A palletizing robot's forearm is a welded box between two upright steel cylinders, each 147 mm tall. The one at the elbow is 240 mm across, the one at the wrist 200 mm, and their axes are 1,070 mm apart. You design the upright wall, one for each flank, 300 a year.

The wall's inner face lies 75 mm from the line through both axes. Top and bottom plates, 150 mm wide and 5 mm thick, fit between the two walls. All joints are welded.

With a full bag speeding upward, the box takes 2.0 kN m of bending at the elbow end, in every cycle. If the elbow overruns, a soft stop presses the outer face with up to 16 kN, 132 mm from the elbow's axis; a 10 mm bulkhead stands behind that place. Keep it light, since this arm swings.

Two walls 140 mm high and 5 mm thick have a section modulus of 2 × 5 × 140² / 6 = 32,700 mm³. Alone they would see 61 MPa. With the top and bottom plates it falls to about 15 MPa, which leaves room for the welds at the cylinders.

The stop's blow needs no thicker wall, as the bulkhead backs it.

The piece is therefore a plain rectangle, 910 × 140 mm, laser cut from S235, with no bends or holes. The same piece serves both flanks.

Its length is set so that the inner edges just meet the cylinders, 94 mm from the elbow's axis and 66 mm from the wrist's. The cylinders curve away from the square-cut ends. That leaves a gap of 4 mm and 6 mm at the outer face, a ready groove for the seam without bevelling.

CAD program (build123d, mm):

```python
"""Forearm side, drawn lying flat: x runs from the elbow's axis toward the wrist, y up from the wall's lower edge, and z = 0 is the middle of its thickness."""

import functools
import math
from build123d import *

CUP_D = 240
FORE_L = 1070
FORE_W = 160
FORE_H = 140
FORE_T = 5
WRIST_D = 200


def both(v):
    return (-v, v)


def block(x, y, z, mode=Mode.ADD):
    with Locations((x[0], y[0], z[0])):
        Box(x[1] - x[0], y[1] - y[0], z[1] - z[0], align=Align.MIN, mode=mode)


def cup_edge(d, half_width):
    """How far from a cup's axis a plate that lies half_width beside it meets the cup."""
    return math.sqrt((d / 2) ** 2 - half_width ** 2)


@functools.cache
def make_forearm_side():
    inside = FORE_W / 2 - FORE_T
    with BuildPart() as side:
        block((cup_edge(CUP_D, inside), FORE_L - cup_edge(WRIST_D, inside)), (0, FORE_H), both(FORE_T / 2))
    return side.part


result = make_forearm_side()
```
